This toothed disc sits on top of a pinion and brings torque to it, in the third of four reductions inside a steering servo. Keep it light. Heights are from the pinion's shoulder, on which it rests.

- The pinion's end, 1.5 mm long, carries nine module 0.4 teeth (profile shift 0.35) turned down to 3.7 mm. Its rim is spread afterwards to keep the disc on.
- A steel pinion drives it at a ratio of 42:11: module 0.3, 11 teeth, profile shift 0.3, axis 7.95 mm away, face from -0.1 to 1.9 mm.
- The output shaft, 6.5 mm across, stands 9.94 mm away. A 10 mm bearing on it begins at 1.9 mm.
- Another wheel passes below, its top at -0.5 mm.
- Stall brings 0.292 N m; full speed is 800 rpm.
- Yearly need: 10,000.

Space beside the output shaft decides the tooth form. With 42 teeth and a profile shift of -0.3, the tips reach 6.51 mm and clear the shaft by 0.18 mm. Unshifted teeth would halve that gap.

For low mass the disc is aluminium 7075-T6, hobbed and hard anodised against wear. The coating thickens each tooth by 0.025 mm, so the teeth are cut 0.035 mm thin, which leaves some backlash.

At stall the teeth carry 0.292 / 0.0063 = 46 N over a 1.5 mm face. I estimate 340 MPa at their roots, against a yield near 500. Their flanks are right at the limit beyond which each stall dents them further, so this is a piece to watch in tests.

The hole follows the pinion's nine teeth. Small keys fill the gaps and carry the torque, while the crests are gripped by 0.04 mm. The hole is masked during anodising, as a coating there would close it by another 0.025 mm. A countersink 0.4 mm deep receives the spread rim.

The model, in build123d:

```python
"""Third wheel."""

import math
from build123d import *

third_wheel, third_pinion = (0.3, 42, -0.3), (0.4, 9, 0.35)
backlash, cut_backlash, anodised = 0.015, 0.01, 0.025  # off each moulded and each cut tooth; what hard anodising adds to a wheel's tooth
third_wheel_t = 1.5
third_core = 3.7
core_key = 0.2
tight = 0.04
key_grip = 0.01
stake_flare = 0.15
stake_rim = 0.05


def tip_d(gear):
    return gear[0] * (gear[1] + 2 + 2 * gear[2])


def polar(r, angle, about=(0, 0)):
    return about[0] + r * math.cos(math.radians(angle)), about[1] + r * math.sin(math.radians(angle))


wheel_thinning = cut_backlash + anodised
hanging = (Align.CENTER, Align.CENTER, Align.MAX)


def teeth(gear, thinner=backlash, pressure_angle=20, outside=None):
    """Involute teeth, the first on +X."""
    module, count, shift = gear
    angle, pitch = math.radians(pressure_angle), module * count / 2
    base, root, tip = pitch * math.cos(angle), pitch - module * (1.25 - shift), (outside or tip_d(gear)) / 2
    thick = module * (math.pi / 2 + 2 * shift * math.tan(angle)) - thinner

    def flank(r, side):
        roll = math.acos(min(base / r, 1))
        return polar(r, side * math.degrees(thick / (2 * pitch) + math.tan(angle) - angle - math.tan(roll) + roll))

    foot = max(base, root)
    edges = [Edge.make_three_point_arc(flank(tip, -1), (tip, 0), flank(tip, 1))]
    for side in (-1, 1):
        edges.append(Edge.make_three_point_arc(flank(foot, side), flank(foot + 0.4 * (tip - foot), side), flank(tip, side)))
        if foot > root:
            edges.append(Edge.make_line(flank(root, side), flank(foot, side)))
    edges.append(Edge.make_three_point_arc(flank(root, 1), polar(root, 180 / count), Vector(flank(root, -1)).rotate(Axis.Z, 360 / count)))
    return Face(Wire([edge.rotate(Axis.Z, 360 * k / count) for k in range(count) for edge in edges]))


def keyed_hole(pinion, core):
    """A wheel's hole: it grips the crests of the pinion's core, and its keys are tight in the gaps."""
    with BuildSketch(mode=Mode.PRIVATE) as hole:
        add(teeth(pinion, cut_backlash + key_grip, outside=core - tight))
        Circle(core / 2 - core_key)
    return hole.sketch


gear = third_wheel
thickness = third_wheel_t
pinion = third_pinion
core = third_core

sink = core_key + stake_flare + stake_rim
with BuildPart() as wheel:
    extrude(teeth(gear, wheel_thinning), thickness)
    extrude(keyed_hole(pinion, core), thickness, mode=Mode.SUBTRACT)
    with Locations((0, 0, thickness)):
        Cone(core / 2 - core_key, core / 2 - core_key + sink, sink, align=hanging, mode=Mode.SUBTRACT)

result = wheel.part
```
